- Joins the tops of two guide rods in a mower's height adjuster, and carries the bevel gearbox that turns the height screw.
- Datum: the height screw's axis, x toward the tail.
- Rods: 12 mm, at (0, ±25), each with a 7 mm spigot 3.5 mm long; an M5 screw enters each from above.
- Gearbox: hangs underneath, from x = -18 to 12 and y = ±12, with M4 threads 8 mm deep at (-11, 0) and (5, 0).
- The hull lies flat on top, so nothing may stand proud.
- A sliding block, x = ±16 and y = ±38, stops against the underside.
- Cable glands, 28 mm across corners, at (-32, ±34) need a spanner.
- Forcing the knob at the lower stop pushes the gearbox up with 0.9 kN.
- Damp, with clippings. 50 a year.

The rods must stand parallel, or the block binds, so their two 7 mm seats are reamed in one jig with the gearbox's holes. The blank is laser-cut from 6 mm 6061 aluminium, then drilled, tumbled and anodised.

Six millimetres leave 2.5 mm above the spigots. They also carry the forced knob: 0.9 kN in the middle of a 50 mm span gives 11.3 N m. With both countersinks counted at full depth, 16 mm of width remain, and the stress is about 117 MPa.

The gearbox's two screws are countersunk from above, so the hull lies flat on the plate. The outline covers the block's full 76 mm width, to give it an even stop. Toward the nose it tapers to the gearbox's 24 mm. A square corner there would end less than 1 mm from each gland's nut and leave no room for a spanner.

The part in OpenSCAD (millimetres):

```openscad
// Top plate. The height screw's axis stands at x = ROD_X, y = 0, and z = 0 is the underside.

$fn = 96;

PLATE_T = 6;
ROD_X = -299;
ROD_Y = 25;
ROD_SPIGOT = [7, 3.5];
BLOCK_XS = [ROD_X - 16, ROD_X + 16];
BLOCK_Y = 38;
BEVEL_XS = [ROD_X - 18, ROD_X + 12];
BEVEL_W = 24;
BEVEL_SCREWS = [[ROD_X - 11, 0], [ROD_X + 5, 0]];
SCREW_D = 4;
CLEAR = 4.5;
SINK = 2.24;
CORNER_R = 6;
eps = 0.01;

// The corners of an outline that is symmetric about the x axis, anticlockwise.
function both_sides(half) = concat(
    [for (p = half) [p[0], -p[1]]],
    [for (i = [len(half) - 1 : -1 : 0]) half[i]]
);

module rounded_polygon(corners, r) {
    offset(r = r) offset(delta = -r) polygon(corners);
}

// A through hole with a 90 degree countersink in the top face.
module countersunk_hole(r, sink_r, depth) {
    translate([0, 0, -eps])
        cylinder(r = r, h = depth + 2 * eps);
    translate([0, 0, depth - (sink_r - r)])
        cylinder(r1 = r, r2 = sink_r + eps, h = sink_r - r + eps);
}

RODS = [for (side = [-1, 1]) [ROD_X, side * ROD_Y]];

module plate() {
    difference() {
        linear_extrude(PLATE_T)
            rounded_polygon(both_sides([
                [BEVEL_XS[0], BEVEL_W / 2],
                [ROD_X - 8, BLOCK_Y],
                [BLOCK_XS[1], BLOCK_Y]
            ]), CORNER_R);
        for (p = RODS)
            translate([p[0], p[1], -eps])
                cylinder(d = ROD_SPIGOT[0], h = PLATE_T + 2 * eps);
        for (p = BEVEL_SCREWS)
            translate(p)
                countersunk_hole(CLEAR / 2, SINK * SCREW_D / 2, PLATE_T);
    }
}

plate();
```
